- One of three soft fingers of a robot gripper for fruit, eggs and glassware, 25 to 80 mm across and up to 0.5 kg. It should wrap round the work without any drive of its own.
- The root is clamped between two steel plates, drawn up to 18 mm apart by two hexagon spacers, 4 mm across flats.
- Datum: the line of the plates' four holes, at a 6 mm pitch. The spacers use the outer two, 18 mm apart. The user can shift the finger 12 mm outward along this line and refit both spacers.
- A moving hub passes 6.7 mm below the line. The tip may reach 95 mm above it.
- The three tips meet at the gripper's axis.
- Worst load about 40 N on the gripping face, 35 mm above the line.
- Damp wiping, juice, indoors.
- 1,500 a year; one mould can be paid for.

A solid rubber finger would only bend away from the work. A fin-ray wedge bends toward it: press one band, and the ribs make the other pull the tip round.

The wedge is 85 mm long and 32 deep at the sole, and narrows to 12 mm wide, so that the three tips leave a smaller gap where they meet. The load puts 40 × 35 = 1,400 N mm on the root, with the outer band in compression. So the bands are 2.4 mm thick over the root and thin to 1.4 at the tip. Six ribs have ends at most 0.8 mm thick, as hinges; all but the last swell to 2 mm in the middle.

The root is solid for 11.5 mm. Its four hexagon holes are 3.9 mm across flats at mid-width and grip the spacers; with four, two still line up after the shift. It is moulded 18.3 mm wide, to be squeezed by the plates.

TPU of 98 Shore A is moulded with 0.6° of draft. The halves core the windows, and two slides form the low studs on the bands.

The model, in CadQuery:

```python
"""Finger. TPU of 98 Shore A (60 MPa). Origin in the middle of the sole, tip toward +y; the mould parts at z = 0."""

from math import cos, radians, sin, tan
import cadquery as cq

ADJUST_HOLES = 4
ADJUST_PITCH = 6
FINGER_LENGTH, ROOT_WIDTH, TIP_WIDTH, TIP_RADIUS, WEDGE = 85, 18, 12, 1.3, 10  # each band leans in by WEDGE
ROOT_HEIGHT, ROOT_HOLE_HEIGHT, ROOT_CORNER = 11.5, 6, 0.5
ROOT_BAND, TIP_BAND = 2.4, 1.4  # the bands are thickest over the root, where the outer one would buckle
RIBS, FIRST_RIB, RIB_PITCH = 6, 22.2, 10.2
RIB_HINGE, RIB_SWELL, RIB_RAMP, RIB_STIFF = 0.8, 0.6, 1.2, 0.45  # thin ends; the middle half swells on both faces
WINDOW_CORNER, APEX_WIDTH = 0.35, 1
SOLE_RELIEF_WIDTH, SOLE_RELIEF_DEPTH = 18, 0.8
STUD_D, STUD_TOP_D, STUD_HEIGHT, STUD_PITCH, STUD_ROWS = 3, 2.2, 0.35, 3.8, 25
DRAFT = 0.6
ROOT_SQUEEZE = 0.3  # the root is moulded so much wider than the spacers leave it
ROOT_HOLE_FLATS = 3.9  # grips a spacer and keeps it from turning
ROOT_HALF = TIP_RADIUS / cos(radians(WEDGE)) + (FINGER_LENGTH - TIP_RADIUS) * tan(radians(WEDGE))
ADJUST_PLACES = [(k - (ADJUST_HOLES - 1) / 2) * ADJUST_PITCH for k in range(ADJUST_HOLES)]


def finger_wedge():
    """The finger as a plain wedge, without studs and windows."""
    slope = radians(WEDGE)
    tip_x, tip_y = TIP_RADIUS * cos(slope), FINGER_LENGTH - TIP_RADIUS * (1 - sin(slope))
    return (
        cq.Workplane("XY")
        .moveTo(-tip_x, tip_y)
        .lineTo(-ROOT_HALF, 0)
        .lineTo(ROOT_HALF, 0)
        .lineTo(tip_x, tip_y)
        .threePointArc((0, FINGER_LENGTH), (-tip_x, tip_y))
        .close()
        .extrude(ROOT_WIDTH, both=True)
        .edges("|Z")
        .edges("<Y")
        .fillet(ROOT_CORNER)
    )


def half_span(y):
    """Half the room between the two bands at height y."""
    band = ROOT_BAND + (TIP_BAND - ROOT_BAND) * (y - ROOT_HEIGHT) / (FINGER_LENGTH - ROOT_HEIGHT)
    return ROOT_HALF - y * tan(radians(WEDGE)) - band / cos(radians(WEDGE))


def rib_face(y, swell):
    """One face of a rib from -x to +x: thin at both bands, and swollen in the middle where there is room."""
    span = half_span(y)
    stiff = RIB_STIFF * span
    if span - stiff < RIB_RAMP + WINDOW_CORNER:
        return [(-span, y), (span, y)]
    return [(-span, y), (-stiff - RIB_RAMP, y), (-stiff, y + swell), (stiff, y + swell), (stiff + RIB_RAMP, y), (span, y)]


def outline(points):
    """A closed wire through points at z = 0."""
    return cq.Wire.makePolygon([cq.Vector(x, y, 0) for x, y in points], close=True)


def finger_windows():
    """The seven windows between root, ribs and tip, the relief in the sole, and the holes for the spacers."""
    ribs = [FIRST_RIB + k * RIB_PITCH for k in range(RIBS)]
    apex = (half_span(0) - APEX_WIDTH / 2) / (half_span(0) - half_span(1))
    floors, roofs = [ROOT_HEIGHT] + [y + RIB_HINGE / 2 for y in ribs], [y - RIB_HINGE / 2 for y in ribs] + [apex]
    windows = []
    for floor, roof in zip(floors, roofs):
        face = cq.Face.makeFromWires(outline(rib_face(floor, RIB_SWELL) + rib_face(roof, -RIB_SWELL)[::-1]))
        corners = [v for v in face.Vertices() if abs(v.X) > half_span(v.Y) - 0.01]
        windows.append(face.fillet2D(WINDOW_CORNER, corners).outerWire())
    half, depth = SOLE_RELIEF_WIDTH / 2, SOLE_RELIEF_DEPTH
    windows.append(outline([(-half - depth, -depth), (half + depth, -depth), (half - depth, depth), (depth - half, depth)]))
    corner = ROOT_HOLE_FLATS / 2 / cos(radians(30))
    for x in ADJUST_PLACES:
        angles = [radians(30 + 60 * k) for k in range(6)]
        windows.append(outline([(x + corner * cos(a), ROOT_HOLE_HEIGHT + corner * sin(a)) for a in angles]))
    return windows


def drafted(wire, height):
    """A cutter from the parting plane to z = height that widens by DRAFT."""
    wide = wire.offset2D(abs(height) * tan(radians(DRAFT)), "intersection")[0]
    return cq.Solid.makeLoft([wire, wide.moved(cq.Location(cq.Vector(0, 0, height)))])


def stud_places():
    """A triangular grid on a band, as (along, across); the studs at the edges are cut by the finger's taper."""
    places = []
    for row in range(STUD_ROWS):
        along = (row + 1) * STUD_PITCH * sin(radians(60))
        narrowed = max(along * cos(radians(WEDGE)) - ROOT_HEIGHT, 0) / (FINGER_LENGTH - ROOT_HEIGHT)
        edge = (ROOT_WIDTH - narrowed * (ROOT_WIDTH - TIP_WIDTH)) / 2
        columns = [(k + row % 2 / 2) * STUD_PITCH for k in range(-3, 3)]
        places += [(along, across) for across in columns if abs(across) < edge + STUD_D / 6]
    return places


slope, root, tip = radians(WEDGE), (ROOT_WIDTH + ROOT_SQUEEZE) / 2, TIP_WIDTH / 2
bands = [cq.Plane((s * ROOT_HALF, 0, 0), (-s * sin(slope), cos(slope), 0), (s * cos(slope), sin(slope), 0)) for s in (1, -1)]
windows = finger_windows()

finger = finger_wedge()
stud = cq.Solid.makeCone(STUD_D / 2, STUD_TOP_D / 2, STUD_HEIGHT)
for band in bands:
    studs = cq.Workplane(band).pushPoints(stud_places()).eachpoint(lambda loc: stud.moved(loc), True)
    finger = finger.union(studs)

# parallel between the side plates, then tapering to the tip
sole, end = root * tan(radians(DRAFT)), FINGER_LENGTH + 1
narrow = tip - (root - tip) / (FINGER_LENGTH - ROOT_HEIGHT)
taper = (
    cq.Workplane("YZ")
    .polyline([(0, 0), (sole, -root), (ROOT_HEIGHT, -root), (end, -narrow), (end, narrow), (ROOT_HEIGHT, root), (sole, root)])
    .close()
    .extrude(2 * ROOT_HALF, both=True)
)
finger = finger.intersect(taper)

for way in (1, -1):
    finger = finger.cut(cq.Workplane("XY").newObject([drafted(wire, way * (root + 1)) for wire in windows]))

result = finger
```
